- Needed: 40 a year, for the stationary base of a vibratory finishing bowl. The part carries the bowl's springs.
- Datum: the centre line; bearings run from the door toward the motor at 90°.
- Below: a drum, 571.5 mm outside, with a 9.53 mm wall that is missing from 63° to 117°.
- Above: twelve spring seats of 80 mm diameter at 317.5 mm radius, every 30° from 20°. Each brings 695 N and an M10 × 25 bolt, of which 12 mm is used up in the seat.
- A rubber curtain hangs from the bowl to 10 mm above this part, its inside at 179.7 mm radius. Fingers must not pass.
- The bowl is lowered with its eccentric weight and pulley on. They reach 165 mm from the centre on one side and 108 mm on the other, and must go through.
- A belt tensioner hangs below, 220 mm out at 65.3°, on one M12 bolt.
- Three M16 shipping bolts at 312 mm radius: 35°, 155°, 275°. An earth strap with its clip needs two M5 screws near 215°.

This part spreads twelve spring loads onto a thin drum wall and leaves the middle open for the drive. A flat ring does that, laser-cut from S235 plate, tapped, welded to the drum and painted.

The outside radius of 365 mm leaves 7.5 mm beyond the seats. The bore is 330 mm. It lets the weight through if the bowl is held about 30 mm to one side as it comes down. It also stays 15 mm inside the curtain, so the 10 mm gap lies over solid plate.

The thickness is 15.88 mm. Each seat bolt has 13 mm left for its thread, and the plate takes all of it without a nut underneath. Two springs stand over the gap in the drum. As a simple beam of 260 mm span and 200 mm width, the ring sees 2 × 695 N × 260 mm / 4 = 90 N m, or about 11 MPa.

The tensioner and shipping bolts get clearance holes of 13.5 and 17.5 mm.

CAD program (build123d, mm):

```python
"""Base top."""

import math
from build123d import *

PLATE_5_8 = 15.88
CLEAR = {4: 4.5, 6: 7, 8: 9, 10: 11, 12: 13.5, 16: 17.5}
BASE_H = 508
BASE_TOP_R, BASE_TOP_BORE, BASE_TOP_T = 365, 330, PLATE_5_8
BASE_TOP_Z = BASE_H + BASE_TOP_T
DECK_Z = 630
SPRING_AZ, SPRING_R = [20 + 30 * k for k in range(12)], 317.5
TRANSIT_AZ, TRANSIT_R = [35 + 120 * k for k in range(3)], 312  # three M16 bolts tie the bowl down for shipping
TENSIONER_X = 200
TENSIONER_Y = -92
CLIP_T = 0.8
CLIP_SCREW_X = 11.5
LEAD_CLIP_SCREW_X = 14.5
STRAP_AZ, STRAP_R, STRAP_CLIP_R = 215, 300, 352  # the spring seats insulate the bowl, so a strap earths it
FLIP = Rot(180, 0, 0)


def polar(az, r, z=0.0):
    return (r * math.sin(math.radians(az)), -r * math.cos(math.radians(az)), z)


TENSIONER = Pos(TENSIONER_X, TENSIONER_Y, 0)
STRAP_CLIPS = [Rot(0, 0, STRAP_AZ) * Pos(0, -STRAP_CLIP_R, z) * turn for z, turn in ((BASE_TOP_Z, Location()), (DECK_Z, FLIP))]
CLIP_SCREW, LEAD_CLIP_SCREW = (Pos(x, 0, 2 * CLIP_T + 0.2) for x in (CLIP_SCREW_X, LEAD_CLIP_SCREW_X))


def annulus(outside, inside):
    with BuildSketch() as ring:
        Circle(outside)
        Circle(inside, mode=Mode.SUBTRACT)
    return ring.sketch


with BuildPart() as top:
    extrude(annulus(BASE_TOP_R, BASE_TOP_BORE / 2), BASE_TOP_T)
    with Locations(*[polar(az, SPRING_R) for az in SPRING_AZ]):
        Hole(10 / 2)
    with Locations(*[polar(az, TRANSIT_R) for az in TRANSIT_AZ]):
        Hole(CLEAR[16] / 2)
    with Locations(TENSIONER):
        Hole(CLEAR[12] / 2)
    with Locations(polar(STRAP_AZ, STRAP_R), Pos(0, 0, -BASE_H) * STRAP_CLIPS[0] * CLIP_SCREW):
        Hole(5 / 2)

result = top.part
```
